A forearm sleeve, 196 mm long and tapering from 33 mm outer radius at the wrist to 45 mm at the elbow, carries an electronics case that needs a soft cover against snagging and lint. The case is 108 × 48 × 15.5 mm, lies along the arm and has its middle 101 mm above the wrist hem. Two 10 mm push buttons, 16 mm apart across the case, sit 24.5 mm from its middle toward the wrist and must stay in reach. Along the long edge away from the drive unit a row of eight lights and a slide switch take up 44 mm, from 8 mm on the wrist side of the case's middle to 36 mm on its elbow side, and must stay visible. The lights shine out of the case's top, 4 mm from the edge; the switch stands out of its side. The cover meets a second panel along a straight seam, beneath which a drive unit slides and lifts the cover by 2 mm. It joins both hems and may stand up to 30 mm off the sleeve. Twenty are needed a year.

The panel must follow a box on a cone, open in two places and give by 2 mm as the drive slides. A 1 mm stretch fabric does that. It is cut flat with its seam allowance and blocked over a form of the case, which suits 20 a year better than sewing the shape from many small pieces.

The cloth slopes down toward both hems and stands clear of the case's corners, so it doesn't rub there. A round window of 32 mm leaves both buttons free: their outer edges are 26 mm apart. Lights and switch need 44 mm, and a 64 mm round is cut there, tilted to the case's edge; it runs out through the panel's far edge as an arch. Its axis passes 20 mm beside the lights, where the round is 2 × √(32² − 20²) = 50 mm wide. A 50 mm round would be only 2 × √(25² − 20²) = 30 mm wide there, and the cloth would hide the last 8 mm of their row toward the wrist, with two of the eight lights. Between the 64 mm round and the buttons' window 9 mm of cloth remain. Neither opening has an inner corner from which stretch cloth could tear. The edge toward the other panel is trimmed straight, which keeps that seam simple.

The part in build123d (millimetres):

```python
"""Rear cover. Seam allowances, and the cloth that is turned in to the hems, are left off."""

import math
from bisect import bisect
from functools import cache
from itertools import accumulate
from build123d import *

WRIST_Z = 139.2
SLEEVE_Z = WRIST_Z + 57
SLEEVE_L = 196
SLEEVE_R0 = 33
SLEEVE_R1 = 45
TAPE_T = 0.5
COVER_T, COVER_X, COVER_Y, COVER_SLOPE, COVER_SECTIONS = 1, 20, -5, 8, 24
COVER_ROWS = [(-8, 2, 10, 7), (6, 2, 13, 7), (20, 4, 20, 10), (34, 7, 25, 17), (48, 9, 25, 21), (78, 17, 25, 22), (100, 26, 26, 22),
              (132, 26, 26, 21), (156, 26, 26, 21), (182, 26, 26, 14), (191, 23, 23, 11), (197, 12, 12, 9), (203, 3, 3, 7)]
WINDOW_D = 32  # over the lid's buttons
ARCH_D, ARCH_AT, ARCH_TILT = 64, (15, -17, -36), 24  # the opening for switch and lights, placed from the case
CLOTH = 0.8
DRIVE_ANGLES = (-32, 13, 58)
MODULE = 0.5
TEETH = 36
CENTRES = MODULE * TEETH
HOOD_R = 11
CASE_ANGLE, CASE_H = 117, 101
CASE_W = 48
CASE_T = 15.5
CASE_EDGE = 1.2
BUTTONS = [(-26, -8), (-26, 8)]
FAR = 600
LOW = (Align.CENTER, Align.CENTER, Align.MIN)


def sin(angle):
    return math.sin(math.radians(angle))


def cos(angle):
    return math.cos(math.radians(angle))


def tan(angle):
    return math.tan(math.radians(angle))


TAPER = math.degrees(math.atan2(SLEEVE_R1 - SLEEVE_R0, SLEEVE_L))


def girth(h):
    """The sleeve's outer radius at a height."""
    return SLEEVE_R0 + h * tan(TAPER)


def seat(angle, h, lift=0):
    """A place on the sleeve: x round the arm, z up the arm, -y away from it."""
    return Rot(0, 0, angle + 90) * Pos(0, -girth(h), h) * Rot(TAPER, 0, 0) * Pos(0, -lift, 0)


def region(x=(-FAR, FAR), y=(-FAR, FAR), z=(-FAR, FAR)):
    """A block that trims a panel to its seams."""
    return Solid.make_box(x[1] - x[0], y[1] - y[0], z[1] - z[0], Plane((x[0], y[0], z[0])))


SLEEVE = Pos(0, 0, SLEEVE_Z)
CASE = SLEEVE * seat(CASE_ANGLE, CASE_H, CLOTH) * Plane((0, 0, 0), (0, 0, 1), (0, -1, 0)).location


def even(rows, count):
    """Rows at even steps, on curves that pass through the given ones and never overshoot them."""
    steps = [math.hypot(b[0] - a[0], max(abs(v - u) for u, v in zip(a[1:], b[1:]))) for a, b in zip(rows, rows[1:])]
    rates = [[(v - u) / h for u, v in zip(a, b)] for a, b, h in zip(rows, rows[1:], steps)]
    slopes = [rates[0], *([2 * p * q / (p + q) if p * q > 0 else 0 for p, q in zip(a, b)] for a, b in zip(rates, rates[1:])), rates[-1]]
    ends, out = [0, *accumulate(steps)], []
    for i in range(count):
        s = i * ends[-1] / (count - 1)
        k = min(bisect(ends, s), len(steps)) - 1
        t, h = (s - ends[k]) / steps[k], steps[k]
        out.append([(1 + 2 * t) * (1 - t) ** 2 * a + t * (1 - t) ** 2 * h * p + t * t * (3 - 2 * t) * b + t * t * (t - 1) * h * q
                    for a, b, p, q in zip(rows[k], rows[k + 1], slopes[k], slopes[k + 1])])
    return out


def stretched(rounds, level, count=32):
    """Points at even steps round a cloth that is stretched over circles (x, y, radius)."""
    fine = []
    for a in range(0, 360, 2):
        x, y, r = max(rounds, key=lambda q: q[0] * cos(a) + q[1] * sin(a) + q[2])
        fine.append(Vector(x + r * cos(a), y + r * sin(a), level))
    middle = (min(p.X for p in fine) + max(p.X for p in fine)) / 2
    k = next(k for k, p in enumerate(fine) if fine[k - 1].X < middle <= p.X)
    seam = fine[k] + (fine[k - 1] - fine[k]) * ((fine[k].X - middle) / (fine[k].X - fine[k - 1].X))
    fine = [seam, *fine[k:], *fine[:k], seam]
    run = [0, *accumulate((b - a).length for a, b in zip(fine, fine[1:]))]
    spots = [(bisect(run, s := run[-1] * k / count) - 1, s) for k in range(count)]
    return [fine[i] + (fine[i + 1] - fine[i]) * ((s - run[i]) / (run[i + 1] - run[i])) for i, s in spots]


def skin(rings, wall, at=Plane.XY):
    """A smooth solid through rings of points, or with wall the room inside it."""
    edges, last = [], len(rings) - 1
    for i, ring in enumerate(rings):
        below, above = rings[max(i - 1, 0)], rings[min(i + 1, last)]
        points = [p - (ring[(k + 1) % len(ring)] - ring[k - 1]).cross(above[k] - below[k]).normalized() * wall for k, p in enumerate(ring)]
        if i in (0, last):
            points = [Vector(p.X, p.Y, ring[0].Z + (-wall if i else wall)) for p in points]
        points, half = [at.from_local_coords(p) for p in points], len(ring) // 2
        for side in (points[:half + 1], points[half:] + points[:1]):
            ways = [(4 * side[1] - 3 * side[0] - side[2]) / 2, (3 * side[-1] - 4 * side[-2] + side[-3]) / 2]
            edges.append(Edge.make_spline(side, ways, parameters=list(range(half + 1)), scale=False))
    return Solid.make_loft([Wire(edges[k:k + 2]) for k in range(0, len(edges), 2)])


def cover_ring(h, motors, tubes, case):
    """The cover's outline at a height: over the drives and the case, and drawn down to the sleeve where the second panel ends."""
    flat, hump, corner = girth(h) + TAPE_T + COVER_T, HOOD_R + CLOTH + COVER_T, 2 * CASE_EDGE + COVER_T
    spots = [(angle, side * CENTRES / 2, rise, hump) for angle in DRIVE_ANGLES for side, rise in ((-1, motors), (1, tubes))]
    spots += [(CASE_ANGLE, side * (CASE_W / 2 - CASE_EDGE) * case / COVER_ROWS[4][3], case - COVER_T, corner) for side in (-1, 1)]
    rounds = [((d := girth(h) + rise - r) * cos(a) - side * sin(a), d * sin(a) + side * cos(a), r) for a, side, rise, r in spots]
    ring = []
    for p in stretched([(0, 0, flat), *rounds], h, 48):
        reach = math.hypot(p.X, p.Y)
        past = max(p.X * flat / reach - COVER_X, 0)
        limit = flat + COVER_SLOPE * past * past / (past + 4) if p.Y < 0 else reach
        ring.append(Vector(p.X * min(limit / reach, 1), p.Y * min(limit / reach, 1), h))
    return ring


@cache
def cover_form(wall):
    return skin([cover_ring(*row) for row in even(COVER_ROWS, COVER_SECTIONS)], wall)


def panel(form, wall, trim, punches=()):
    """Cloth of that thickness on a form, trimmed to its seams and punched: (place, diameter, depth) along the place's z."""
    with BuildPart() as cloth:
        add(form(0) & trim)
        add(form(wall), mode=Mode.SUBTRACT)
        for place, d, depth in punches:
            with Locations(place):
                Cylinder(d / 2, depth, align=LOW, mode=Mode.SUBTRACT)
    return cloth.part


WINDOWS = [(SLEEVE.inverse() * CASE * Pos(BUTTONS[0][0], 0, CASE_T), WINDOW_D, 16),
           (SLEEVE.inverse() * CASE * Pos(ARCH_AT) * Rot(ARCH_TILT, 0, 0), ARCH_D, 64)]
COVER_PANELS = {"front_cover": (region((COVER_X, FAR), z=(0, SLEEVE_L)), []), "rear_cover": (region((-FAR, COVER_X), (COVER_Y, FAR), (0, SLEEVE_L)), WINDOWS)}

result = panel(cover_form, COVER_T, *COVER_PANELS['rear_cover'])
```
